The cast epoxy shaft of a sealed SF6 switch needs a journal at its rear end that also carries the end stop, 600 a year. Measured from the shaft's rear face, the resin hub is 68 mm across and 38 mm deep; a hardened 10 mm stop pin crosses the axis at 10 mm, 60° from upright with the switch closed; a 32 mm recess surrounds the journal from 4 to 26 mm; and a plain bush of 20 mm bore runs from 24.5 to 41 mm, with a blind wall at 44 mm. The shaft turns 120° and slides 3 mm either way, a spring 10 mm across and 16 mm long presses a 10 mm ball from the journal onto that wall with 67 N, and the stop takes 75 N m about 22 mm off the axis.

The part must pass 75 N m from brittle resin into a stop pin, and still run true in a bush. I turn it from 32 mm hexagon bar in C45 and leave the hexagon on the 32 mm that lies in the resin, where it can't spin. A 4 mm groove stops it pulling out, and the inner end has a 5 mm radius so that it doesn't start a crack.

The hub is 28 mm, 2 mm clear of the recess all round. Its cross hole is reamed to 9.98 mm, so the pin presses in.

The stop's force, 75 / 0.022 = 3.4 kN, comes back through the bush. With the shaft fully forward, that gives 3,400 x 13 / 657 mm³, about 67 MPa, at the relief beside the shoulder.

The ground journal is 19.96 mm and 19.5 mm long, so 13.5 mm stays in the bush when the shaft slides fully forward. The spring and ball sit in a 10.2 mm pocket, 21.5 mm deep, which leaves 4.5 mm of steel before the pin's hole.

The model, in CadQuery:

```python
"""Rear journal. The shaft's rear face is z = 0; y is up with the switch closed."""

import math
import cadquery as cq

STEP = 60  # degrees from closed to open, and from open to earthed
SHAFT_REAR_X = 504
ANCHOR_HEX, ANCHOR_D, ANCHOR_L = 32, 36, 32  # cast-in end: 22 MPa on the resin at 75 N m
ANCHOR_EDGE, ANCHOR_GROOVE = 5, (30, 4)
JOURNAL_D, RUN_PLAY = 20, 0.04  # running fit
REAR_FLOAT = 3  # the rear journal slides either way with heat and the castings' scatter
BUSH_FLANGE_T = 1.5
STOP_X = 514
STOP_D = 10
STOP_HUB_D = 28
BRIDGE_X = 530
BRIDGE_BORE_L = 18
JOURNAL_SPAN = [BRIDGE_X + x - REAR_FLOAT - SHAFT_REAR_X for x in (-BUSH_FLANGE_T, BRIDGE_BORE_L)]  # from the shaft's end
BALL_D, THRUST_POCKET_D = 10, 10.2  # a sprung ball keeps the shaft pressed forward, and earths the journal
THRUST_WIRE = 1.4
THRUST_L = 16
BALL_X = BRIDGE_X + BRIDGE_BORE_L - BALL_D / 2
THRUST_X = BALL_X - math.sqrt(THRUST_WIRE * (BALL_D - THRUST_WIRE)) - THRUST_L  # the ball sits in the spring's last coil
RELIEF_DEPTH, RELIEF_W, RELIEF_R = 0.3, 2.5, 0.6  # DIN 509 E, at a ground shoulder
DOWEL_PRESS = 0.02  # a dowel reamer's undersize


def anchor():
    """A hexagon below z = 0 that keys steel in the shaft's resin: its corners turned off, its inner end rounded, a groove round its middle."""
    r, root, near, far = ANCHOR_D / 2, ANCHOR_GROOVE[0] / 2, (ANCHOR_L - ANCHOR_GROOVE[1]) / 2, (ANCHOR_L + ANCHOR_GROOVE[1]) / 2
    turned = (
        cq.Workplane("XZ")
        .polyline([(0, 0), (r, 0), (r, -near), (root, -near), (root, -far), (r, -far)])
        .lineTo(r, ANCHOR_EDGE - ANCHOR_L)
        .tangentArcPoint((r - ANCHOR_EDGE, -ANCHOR_L), relative=False)
        .lineTo(0, -ANCHOR_L)
        .close()
        .revolve(360, (0, 0, 0), (0, 1, 0))
    )
    return (
        cq.Workplane("XY")
        .polygon(6, ANCHOR_HEX / math.cos(math.radians(30)))
        .extrude(-ANCHOR_L)
        .intersect(turned)
    )


def make_rear_journal():
    shoulder, end = JOURNAL_SPAN
    r, journal = STOP_HUB_D / 2, (JOURNAL_D - RUN_PLAY) / 2
    relief = journal - RELIEF_DEPTH
    ramp = RELIEF_DEPTH / math.tan(math.radians(15))
    turned = (
        cq.Workplane("XZ")
        .moveTo(0, 0)
        .lineTo(r, 0)
        .lineTo(r, shoulder)
        .lineTo(relief + RELIEF_R, shoulder)
        .tangentArcPoint((relief, shoulder + RELIEF_R), relative=False)
        .lineTo(relief, shoulder + RELIEF_W - ramp)
        .lineTo(journal, shoulder + RELIEF_W)
        .lineTo(journal, end - 1)
        .lineTo(journal - 1, end)
        .lineTo(0, end)
        .close()
        .revolve(360, (0, 0, 0), (0, 1, 0))
    )
    # for the thrust spring and its ball
    pocket = (
        cq.Workplane("XY", origin=(0, 0, end))
        .circle(THRUST_POCKET_D / 2)
        .extrude(-(SHAFT_REAR_X + end - THRUST_X))
    )
    step = math.radians(STEP)
    stop_pin_at = cq.Plane(
        origin=(0, 0, STOP_X - SHAFT_REAR_X),
        xDir=(0, 0, 1),
        normal=(math.sin(step), math.cos(step), 0),
    )
    stop_pin = cq.Workplane(stop_pin_at).circle((STOP_D - DOWEL_PRESS) / 2).extrude(STOP_HUB_D, both=True)
    return anchor().union(turned).cut(pocket).cut(stop_pin)


result = make_rear_journal()
```
